This is the right-hand pivot of a lunar module's cover, and also the core of the spring that opens it. Heights run outward from the end plate; angles are seen from outside.

- End plate: two M2 screws come through it 2.3 mm either side of the axis, on a line at −32°. They reach about 3 mm past its outer face.
- On the plate lies a 1 mm washer, then the cover's 1 mm cheek with a 9 mm hole. The cheek must turn freely through 110° and not slip off.
- An opening spring of 10.8 mm inside diameter surrounds the stud from about height 5.
- A cap closes the spring. Its slot, 5 mm wide and 11 mm long, runs at 90° with its floor at height 23.5 and its mouth at 22. An M3 screw enters 4.5 mm below the slot's floor.
- The cap passes the spring's 0.17 N m to the stud.
- Side load from the cheek: 285 N.
- Vacuum, dust. Two a year.

The cheek turns on this part and the spring twists it, so the stud needs a hard round journal and a positive key at each end. It is turned from 7075-T6, milled at the tip and hard anodised.

The journal is 8.75 mm in diameter, 0.25 mm under the cheek's hole, and 2.5 mm long, which leaves 0.5 mm over washer and cheek. Bearing pressure is 285/(8.75·1) = 33 MPa. An 11 mm collar keeps the cheek on.

Above the collar an 8 mm shank runs up inside the spring with 1.4 mm to spare on each side. At the top, two flats leave a tongue 4.9 mm wide and 1.7 mm long. It fills the cap's 1.5 mm deep slot, so the cap seats on the tongue's end. A blind M3 thread goes down its middle.

The foot has two blind M2 threads. At 4.6 mm spacing each takes 170/4.6 = 37 N from the spring, where a single central screw could turn.

The model, in build123d:

```python
"""Spring stud. Two screws side by side in its foot, and the tongue in the cap, take the spring's torque."""

import math
from build123d import *

HANGING = (Align.CENTER, Align.CENTER, Align.MAX)
SIDES = (1, -1)  # right, left
LEAD_IN = 0.3
PITCH = {2: 0.4, 2.5: 0.45, 3: 0.5, 4: 0.7, 5: 0.5, 6: 1, 8: 0.75}
BLIND_M2 = (2, 4, 5)
BLIND_M3 = (3, 6, 7.5)
APRON_ANGLE = 32
PIVOT_D = 9
PIVOT_PLAY = 0.25
PIVOT_L = 2.5
STUD_D, STUD_COLLAR_D, SHORT_STUD_L, LONG_STUD_L, STUD_SCREW_X = 8, 11, 3.5, 23.5, 2.3
TONGUE_W = 4.9
TONGUE_L = 1.7


def polar(r, angle):
    return r * math.cos(math.radians(angle)), r * math.sin(math.radians(angle))


STUD_SCREWS = [(side * STUD_SCREW_X, 0) for side in SIDES]  # either side of the stud's axis; turned to -32 degrees below


def outline(points, radius=0):
    """A face through corner points, all rounded alike."""
    face = Face(Wire.make_polygon([Vector(p) for p in points]))
    face = face.fillet_2d(radius, face.vertices()) if radius else face
    return face if face.normal_at().Z > 0 else -face


def turned(*profile):
    """A half section, as radius and height, ready to revolve about Z."""
    return Plane.XZ * outline(profile)


def tapped(d, thread, drilled):
    """The room of a blind tapped hole, from z = 0 down."""
    core = (d - PITCH[d]) / 2
    return Solid.revolve(turned((0, 0), (d / 2, 0), (d / 2, -thread), (core, -thread), (core, -drilled), (0, -drilled - 0.6 * core)), 360, Axis.Z)


def stud_profile(*beyond):
    journal, collar = (PIVOT_D - PIVOT_PLAY) / 2, STUD_COLLAR_D / 2
    return turned((0, 0), (journal - 0.15, 0), (journal, LEAD_IN), (journal, PIVOT_L), (collar, PIVOT_L), (collar, SHORT_STUD_L), *beyond)


with BuildPart() as stud:
    revolve(stud_profile((STUD_D / 2, SHORT_STUD_L), (STUD_D / 2, LONG_STUD_L), (0, LONG_STUD_L)), Axis.Z)
    with Locations(*[(side * (TONGUE_W + STUD_D) / 2, 0, LONG_STUD_L) for side in SIDES]):
        Box(STUD_D, STUD_D, TONGUE_L, align=HANGING, mode=Mode.SUBTRACT)
    with Locations((0, 0, LONG_STUD_L)):
        add(tapped(*BLIND_M3), mode=Mode.SUBTRACT)
    with Locations(*[Pos(polar(x, -APRON_ANGLE)) * Rot(180, 0, 0) for x, _ in STUD_SCREWS]):
        add(tapped(*BLIND_M2), mode=Mode.SUBTRACT)

result = stud.part
```
